Five powder feeders in each machine, 100 a year, need a short shaft that turns a removable feed screw at up to 120 rpm and 1.8 N m. Measured toward the motor from the feed screw's rear face, that screw has a hexagon socket 6.1 mm across flats reaching 9 mm forward; a lip seal for an 8 mm shaft sits at 2 to 7 mm, two bearings of 8 mm bore at 10 to 24 mm, and a coupling of 8 mm bore starts at 28.5 mm, with an M4 set screw at 33.5 mm and room for the shaft up to 40 mm. The powder pushes the shaft toward the motor, it may be corrosive, and the feed screw is pulled off forward for washing while the shaft stays.

Seal, bearings and coupling all want 8 mm, so the shaft is a plain 8 mm bar for 40 mm, with a hexagon 8 mm long at the front: 48 mm in all. It is 316, since powder can reach it ahead of the seal. It is turned, the hexagon and flat are milled, and the running surface is ground for seal and bearings.

The hexagon is 6 mm across flats. With 0.1 mm of play the feed screw slides off by hand, and 1 mm stays free at the socket's bottom. This is the weakest section: 1.8 N m gives about 44 MPa in torsion.

A groove 7 mm in diameter, just in front of the first bearing, takes a retaining clip. The clip passes the powder's push to the bearing's inner ring. It does not hold the shaft when the feed screw is pulled off forward: the inner rings do that, pressed on to a seat ground to k5, 8.001 to 8.007 mm.

At the motor end a flat 0.5 mm deep and 11 mm long receives the set screw, so that its burr cannot jam the coupling.

CAD program (OpenSCAD, mm):

```openscad
// Auger spindle, along z toward the motor; the feed screw's rear face, from which the brief measures, is at z = 26.

$fn = 96;
eps = 0.01;

FLAT = 0.5;
AUGER_Y = [-276, 26];
HEX = 6;
HEX_L = 8;
SPINDLE_D = 8;
SPINDLE_END = 66;
BEARING_Y = 36;
LEAD_IN = 0.5;

CLIP_GROOVE = [BEARING_Y - 0.95, BEARING_Y];

r = SPINDLE_D / 2;
start = AUGER_Y[1];
end = SPINDLE_END;
a = CLIP_GROOVE[0];
b = CLIP_GROOVE[1];

// A body of revolution from its half section [radius, height].
module turned(points) {
    rotate_extrude() polygon(points);
}

difference() {
    turned([
        [0, start - HEX_L], [HEX / 2 - LEAD_IN, start - HEX_L],
        [r - LEAD_IN, start - HEX_L + 1], [r - LEAD_IN, start], [r, start + LEAD_IN],
        [r, a], [3.5, a], [3.5, b], [r, b],
        [r, end - LEAD_IN], [r - LEAD_IN, end], [0, end]
    ]);

    translate([0, 0, start - HEX_L - eps])
        linear_extrude(HEX_L + eps)
            difference() {
                circle(r);
                circle(HEX / 2 / cos(30), $fn = 6);
            }

    translate([r - FLAT, -r, end - 11])
        cube([FLAT + eps, 2 * r, 11 + eps]);
}
```
